Design the outer side wall of a gantry's welded main truck. x runs along the truck from its middle, z up from its base plate's underside.

- It joins the base plate's top at z = 10, the head plate at z = 605, and cross walls whose outer faces are at x = -321, 175 (full height) and 321.
- A gear motor, 60 mm square, stands at x = 225. For service it rises until its lowest point is at z = 142, then comes out sideways across this wall.
- Nine cables and hoses enter between x = -125 and -13, z = 99 and 146.
- Hands must reach inside. A cover 340 mm square, with M5 screws on a 316 mm square, closes the opening at (-73, 380).
- A guard takes M5 screws at (165, 90) and (295, 90); a chain bracket takes M6 at (-280, 55) and (-150, 55).
- Load at the top: 0.6 kN down, 230 N lengthwise.
- 30 a year.

The motor's way out sets the outline. Forward of x = 175 the wall stops at z = 124, 18 mm under the motor's lowest point as it comes out. Behind that it rises to the head plate. The inner corner has a 10 mm radius.

The service opening is 290 mm square with 20 mm corners. It leaves 25 mm for the cover to lap and a post 103 mm wide on either side. The lengthwise load bends each post by 115 N x 145 mm, which on a 6 x 103 mm section is under 2 N/mm². Strength is not the issue; 6 mm S235 is chosen because it welds without much distortion and takes M5 and M6 threads directly.

The lower port is 150 x 70 mm, at least 9 mm clear of the outermost line, with 20 mm corners.

One laser-cut blank gives all of this without a bend. The screw holes are drilled and tapped, and the wall is painted with the finished truck.

CAD program (CadQuery, mm):

```python
"""Outer side."""

import cadquery as cq

WALL = 6
PLATE = 10


def grid(first, second):
    return [(a, b) for a in first for b in second]


NOSE_X = 321
COLUMN_X, COLUMN_TOP, NICHE_Z = 175, 605, 124
SERVICE_AT, SERVICE_W, SERVICE_H = (-73, 380), 340, 340
SERVICE_SCREWS = grid((-SERVICE_W / 2 + 12, SERVICE_W / 2 - 12), (-SERVICE_H / 2 + 12, SERVICE_H / 2 - 12))
HOSE_PORT = (-60, 120)  # where the supplies enter the column
GUARD_SCREWS = grid((165, 295), [90])
X_ARM_SCREWS = grid((-280, -150), [55])


def holes(points, d, middle=(0, 0)):
    return cq.Workplane("XZ").center(*middle).pushPoints(points).circle(d / 2).extrude(WALL, both=True)


def window(u, v, width, height, radius, reach=20):
    return cq.Workplane("XZ").center(u, v).rect(width, height).extrude(reach, both=True).edges("|Y").fillet(radius)


part = (
    cq.Workplane("XZ")
    .polyline([(-NOSE_X, PLATE), (NOSE_X, PLATE), (NOSE_X, NICHE_Z), (COLUMN_X, NICHE_Z), (COLUMN_X, COLUMN_TOP), (-NOSE_X, COLUMN_TOP)])
    .close()
    .extrude(WALL / 2, both=True)
    .edges("|Y")
    .edges(cq.selectors.NearestToPointSelector((COLUMN_X, 0, NICHE_Z)))
    .fillet(10)
)

result = (
    part.cut(window(*SERVICE_AT, SERVICE_W - 50, SERVICE_H - 50, 20))
    .cut(holes(SERVICE_SCREWS, 5, SERVICE_AT))
    .cut(window(*HOSE_PORT, 150, 70, 20))
    .cut(holes(GUARD_SCREWS, 5))
    .cut(holes(X_ARM_SCREWS, 6))
)
```
